- Keeps an encoder's housing from turning while the housing, which rides on the motor shaft, follows the shaft's small movements.
- Datum: the shaft axis; all fixing points lie in one plane across it.
- Motor side: two M3 points at x = 33, y = ±31 mm.
- Encoder side: two M3 points at x = ±31, y = 16 mm.
- The encoder's bearing boss, 33 mm across, passes through the middle. The cover leaves a room 102 mm across.
- Movements: 0.05 mm across in any direction and about 0.2 mm along the axis. Side force on the encoder's bearings should stay below 10 N.
- It must add no play in rotation: one count is 1 µm at 20 mm radius.
- 3,000 a year.

Any sliding pin or slot would have play, so the coupling only bends. It is one flat piece of 0.3 mm stainless spring strip, laser-cut, with no joints apart from its four screws.

A ring from 18 to 27 mm radius surrounds the boss and stays stiff. Two pairs of arms 2 mm wide leave it at right angles. One pair runs to the motor's points and gives in y; the other runs to the encoder's points and gives in x. Turning would have to stretch one arm of a pair and compress the other, so rotation stays stiff.

The long arms are free over about 36 mm and the short ones over 19 mm. For 0.05 mm across, that costs about 1 N and 7 N, within the 10 N allowed. Along the axis the thin strip bends far more easily.

Corners are rounded by 0.8 mm against fatigue. The eyes are 8 mm across, so that the screw heads sit fully on them.

CAD program (CadQuery, mm):

```python
"""Encoder coupling. A stiff ring with two pairs of slender arms: each pair gives one way across the axis, and both give along it, but neither lets it turn."""

import cadquery as cq

CLEAR = {3: 3.4, 4: 4.5, 5: 5.5, 6: 6.6, 10: 11}
COUPLING_T = 0.3
COUPLING_R0 = 18
COUPLING_R1 = 27
COUPLING_M = 3
ARM_Y, ARM_W, ARM_ROOT, ARM_ROOT_W, EYE_R, PLATE_EYE, CASE_EYE = 31, 2, -10, 6, 4, 33, 16
PLATE_EYES, CASE_EYES = [(PLATE_EYE, side * ARM_Y) for side in (1, -1)], [(side * ARM_Y, CASE_EYE) for side in (1, -1)]

s = (
    cq.Sketch()
    .circle(COUPLING_R1)
    .push([(ARM_ROOT, 0)])
    .rect(ARM_ROOT_W, 2 * ARM_Y + ARM_W)
    .push([((ARM_ROOT + PLATE_EYE) / 2, side * ARM_Y) for side in (1, -1)])
    .rect(PLATE_EYE - ARM_ROOT, ARM_W)
    .push([(0, ARM_ROOT)])
    .rect(2 * ARM_Y + ARM_W, ARM_ROOT_W)
    .push([(side * ARM_Y, (ARM_ROOT + CASE_EYE) / 2) for side in (1, -1)])
    .rect(ARM_W, CASE_EYE - ARM_ROOT)
    .push(PLATE_EYES + CASE_EYES)
    .circle(EYE_R)
    .reset()
    .clean()
)

result = (
    cq.Workplane("XY")
    .placeSketch(s)
    .extrude(COUPLING_T)
    .edges("|Z")
    .fillet(0.8)
    .faces(">Z")
    .workplane(origin=(0, 0, 0))
    .hole(2 * COUPLING_R0)
    .pushPoints(PLATE_EYES + CASE_EYES)
    .hole(CLEAR[COUPLING_M])
)
```
